Two of these hold the back cover on a prosthetic hand. The wearer's helper takes them out with an ordinary flat screwdriver to reach the cords.

Measure from the seat under the head:

- Palm: a recess 9.6 mm across leads to the seat. Behind it is a plain hole of 6.6 mm, 6 mm deep.
- Cover: an M6 × 1 thread, printed with 0.15 mm of radial room, from 6 to 19 mm.

Take 60 N of pull on each. That is half of the 122 N in the four finger cords, in case all of it should try to lift the cover.

The hand is rinsed under the tap and sees sweat. We need 120 a year.

Sixty newtons is little for an M6, so a printed PETG bolt does. It cannot rust in the rinsed hand, and it comes off the same printer as its neighbours.

From the seat it reaches 16 mm deep, 3 mm short of the thread's end, so it clamps the cover before it bottoms. The last 12 mm are threaded, and about 10 mm of that lies in the cover. The 4 mm under the head are a plain shank. A tapered tip finds the thread.

It prints head down in fine layers, so the thread comes out round and its flanks need no support. The pull then acts across the layers. At the thread's core, 4.9 mm across, that is 60 / 18.9 = 3.2 MPa, which printed layers bear easily.

The head is 9 mm across and 3.5 mm high. Its slot is 1.2 mm wide and 2 mm deep, for the screwdriver.

CAD program (build123d, mm):

```python
"""Palm bolt. Tip at z = 0, slotted head on top.."""

import math
from functools import cache
from build123d import *

LEAD_IN = 0.5
THREAD_DEPTH, FLANK_SLOPE = 0.55, 0.7  # in pitches; along the axis for each millimetre of depth
FAR = 90  # reach of cutting sketches
PARTING_Z = 5
PALM_THREAD = (6, 1)
PALM_HEAD_D = 9
PALM_HEAD_H = 3.5
PALM_HEAD_Z = -10
PALM_TIP_Z = 6
PILOT_L = 9
DOWN = (Align.CENTER, Align.CENTER, Align.MAX)


def outline(*points):
    """A face through these corners, looking up."""
    face = Face(Wire.make_polygon(points))
    return face if face.normal_at().Z > 0 else -face


def block(x, y, z):
    return Solid.make_box(x[1] - x[0], y[1] - y[0], z[1] - z[0], Plane((x[0], y[0], z[0])))


@cache
def screw_rod(thread, length, gap=0):
    """A right-handed thread from z = 0 up, with flanks that print unsupported; with gap, the room for it."""
    (diameter, pitch), radius = thread, thread[0] / 2 + gap
    depth = (THREAD_DEPTH + 0.05) * pitch
    flank = [(radius, 0, 0.05 * pitch), (radius - depth, 0, 0.05 * pitch + FLANK_SLOPE * depth)]
    section = Face(Wire.make_polygon([*flank, *((r, 0, -z) for r, _, z in flank[::-1])]))
    ridge = Solid.sweep(section, Wire([Edge.make_helix(pitch, pitch, diameter / 2)]), is_frenet=True)
    rod = Pos(0, 0, -2 * pitch) * Solid.make_cylinder(radius - THREAD_DEPTH * pitch, length + 5 * pitch).rotate(Axis.Z, 100)
    for turn in range(-1, math.ceil(length / pitch) + 1):
        rod += Pos(0, 0, turn * pitch) * ridge
    return (rod & block((-FAR, FAR), (-FAR, FAR), (0, length))).solid()


def pointed(thread):
    """What a lead-in takes off the tip of a screw_rod."""
    radius, pitch = thread[0] / 2, thread[1]
    return Solid.revolve(Plane.XZ * outline((radius - 0.8 * pitch - 1, -1), (radius + 1, -1), (radius + 1, 0.8 * pitch + 1)), 360, Axis.Z)


thread_l, length = PALM_TIP_Z - PARTING_Z + PILOT_L + 2, PALM_TIP_Z - PALM_HEAD_Z
with BuildPart() as part:
    add(screw_rod(PALM_THREAD, thread_l))
    add(pointed(PALM_THREAD), mode=Mode.SUBTRACT)
    with BuildSketch(Plane.XZ):
        shank, head, top = PALM_THREAD[0] / 2 + 0.05, PALM_HEAD_D / 2, length + PALM_HEAD_H
        Polygon((0, thread_l), (shank, thread_l), (shank, length), (head, length), (head, top - LEAD_IN), (head - LEAD_IN, top), (0, top), align=None)
    revolve(axis=Axis.Z)
    with Locations((0, 0, top)):
        Box(6.5, 1.2, 2, align=DOWN, mode=Mode.SUBTRACT)

result = part.part
```
